Two 10 mm carbon rails run under our drone's hub. The same small bracket should hang the rails from the hub, hang the battery plate from the rails, and carry a front tray on them: twelve places in all, 480 pieces a year.

In each place a flat 2 mm plate lies 13 mm from the rail's axis, above or below it. The rail sits in a bought rubber grommet made for a 13 mm hole in a 6 mm panel, with a 15 mm lip; it keeps metal off the carbon. Allow 25 N per bracket in any direction for hard landings. The plates come off for service, from the side away from the rail, where there is no room to hold a nut on the bracket's side. It works outdoors in dust and spray drift.

The grommet settles the middle of the part: a 13 mm bore in 6 mm of thickness. A 0.4 mm chamfer at one mouth helps the rubber in. Round the bore is a 21 mm wide eye with 4 mm walls, carried straight up to a flat foot 13 mm from the rail's axis.

Since nuts can't be held, the foot has two M3 threads, 8 mm deep and 7 mm either side of the centre. At that spacing they pass beside the bore, with about 0.9 mm left at the closest point, and keep 2 mm to the outer sides.

The shape is symmetrical, so it works either way up. With 25 N to carry, 6061 is ample. The profile and bore are milled from flat bar, the part is faced to thickness and tapped in a jig, then anodised.

The model, in build123d:

```python
"""Rail hanger."""

from build123d import *

M3 = 3
TAP_HOLE = 8  # depth of the blind M3 holes
LEAD_IN = 0.4
RAIL_DROP = 13
HANGER_W, HANGER_T, HANGER_BORE, HANGER_SCREW = 21, 6, 13, 7
TOP = (Align.CENTER, Align.CENTER, Align.MAX)
SIDES = (1, -1)


def hanger_outline():
    with BuildSketch() as outline:
        Circle(HANGER_W / 2)
        Rectangle(HANGER_W, RAIL_DROP, align=(Align.CENTER, Align.MIN))
    return outline.sketch


with BuildPart() as hanger:
    extrude(hanger_outline(), amount=HANGER_T / 2, both=True)
    with Locations((0, 0, HANGER_T / 2)):
        CounterSinkHole(HANGER_BORE / 2, HANGER_BORE / 2 + LEAD_IN, counter_sink_angle=90)
    with Locations(*[Plane((s * HANGER_SCREW, RAIL_DROP, 0), z_dir=(0, 1, 0)) for s in SIDES]):
        Cylinder(M3 / 2, TAP_HOLE, align=TOP, mode=Mode.SUBTRACT)

result = hanger.part
```
